The transformer's core and coils hang from the steel cover of the oil tank on two of these pieces, one at each end. Take as datum the horizontal M16 bolt at the end of the upper core clamps. It passes through both clamps, whose inner faces are 208 mm apart, and your piece goes between them. The cover's flat underside is 250 mm above the bolt. The tank's end wall is 65 mm outward of the bolt, and the core ends 45 mm inward of it.

Core and coils weigh about 1,300 kg by estimate. Allow 2 g on the road: 1,300 x 2 x 9.81 / 2 = 12.8 kN on each piece. It stands in hot mineral oil. The tank is sealed, so the joint to the cover must not open a leak path. We need 400 a year.

Each hanger must carry 12.8 kN from a bolt up to a cover that may not be pierced. A channel does this in one piece: 5 mm S235, laser cut with both bolt holes and folded twice. Its upper end is welded to the cover's underside, so no screw passes through the plate.

The channel is 208 mm wide outside, so each flange lies directly against a clamp. The bolt is then sheared beside the clamp and not bent across a gap. Its pressure on the holes is 12,800 / (2 x 5 x 16) = 80 MPa, well below S235's yield.

The piece is 290 mm high: 250 up to the cover, and 40 below the bolt, so that the holes cannot tear out downward. The web stands on the tank side, 25 mm from the wall. The open side faces the core, and the flanges end 20 mm short of it. The hanger is painted with the cover.

CAD program (build123d, mm):

```python
"""Core hanger. Stands between the upper clamps and hangs the active part from the cover; z = 0 at the yoke bolt."""

from build123d import *

def about(size, middle=0):
    return middle - size / 2, middle + size / 2


BASE_FLANGE = 65
TANK_FLOOR = BASE_FLANGE
TANK_FLOOR_T = 6
SKIRT = 100
FIN_WALL = 930
TANK_IN = TANK_FLOOR + TANK_FLOOR_T
RIM_Z = TANK_IN + SKIRT + FIN_WALL
RIM_T = 10
COVER_Z = RIM_Z + RIM_T + 5
CORE_STEPS = (210, 64), (190, 110), (160, 150), (120, 184), (70, 204)  # width of the sheets, stack
CORE_WINDOW = 460
CORE_FOOT = 20
CLAMP_PAD_T = 2
YOKE, CORE_STACK = CORE_STEPS[0][0], CORE_STEPS[-1][1] + 2 * CLAMP_PAD_T
CORE_Z, YOKES = TANK_IN + CORE_FOOT + YOKE + CORE_WINDOW / 2, about(CORE_WINDOW + YOKE)
CUT = Mode.SUBTRACT


def push(sketch, axis, span, mode=Mode.ADD, at=Location()):
    """Extrudes a sketch over a span."""
    plane = {"X": Plane.YZ.offset(min(span)), "Y": Plane.XZ.offset(-max(span)), "Z": Plane.XY.offset(min(span))}[axis]
    plane = Plane(at * plane.location)
    extrude(plane * sketch, amount=abs(span[1] - span[0]), dir=plane.z_dir, mode=mode)


def rod(d, axis, span, spots=((0, 0),), mode=Mode.ADD):
    with BuildSketch() as sketch:
        with Locations(*spots):
            Circle(d / 2)
    push(sketch.sketch, axis, span, mode)


def drill(d, axis, span, spots=((0, 0),)):
    rod(d, axis, span, spots, CUT)


def bent(points, t, axis, span, radius=None, at=Location()):
    """A bent strip. One face follows the points; the metal lies to their left, or to their right if t is negative. Inside radius: one thickness, unless given."""
    points, radius = [Vector(p) for p in points], radius or abs(t)
    ways = [(b - a).normalized() for a, b in zip(points, points[1:])]
    lefts = [Vector(-way.Y, way.X) for way in ways]
    edges = [Edge.make_line(points[k], points[k] + lefts[k] * t) for k in (0, -1)]
    for off in (0, t):
        last = points[0] + lefts[0] * off
        for corner, a, b in zip(points[1:], lefts, lefts[1:]):
            reach = max(t, 0) + radius if a.cross(b).Z > 0 else min(t, 0) - radius
            centre = corner + (a + b) * (reach / (1 + a.dot(b)))
            arc = [centre + left * (off - reach) for left in (a, (a + b).normalized(), b)]
            edges += [Edge.make_line(last, arc[0]), Edge.make_three_point_arc(*arc)]
            last = arc[2]
        edges.append(Edge.make_line(last, points[-1] + lefts[-1] * off))
    push(Face(Wire(edges)), axis, span, at=at)


with BuildPart() as p:
    half = CORE_STACK / 2
    bent([(-25, -half), (40, -half), (40, half), (-25, half)], 5, "Z", (-40, COVER_Z - CORE_Z - YOKES[1]), 6)
    drill(17.5, "Y", about(CORE_STACK))

result = p.part
```
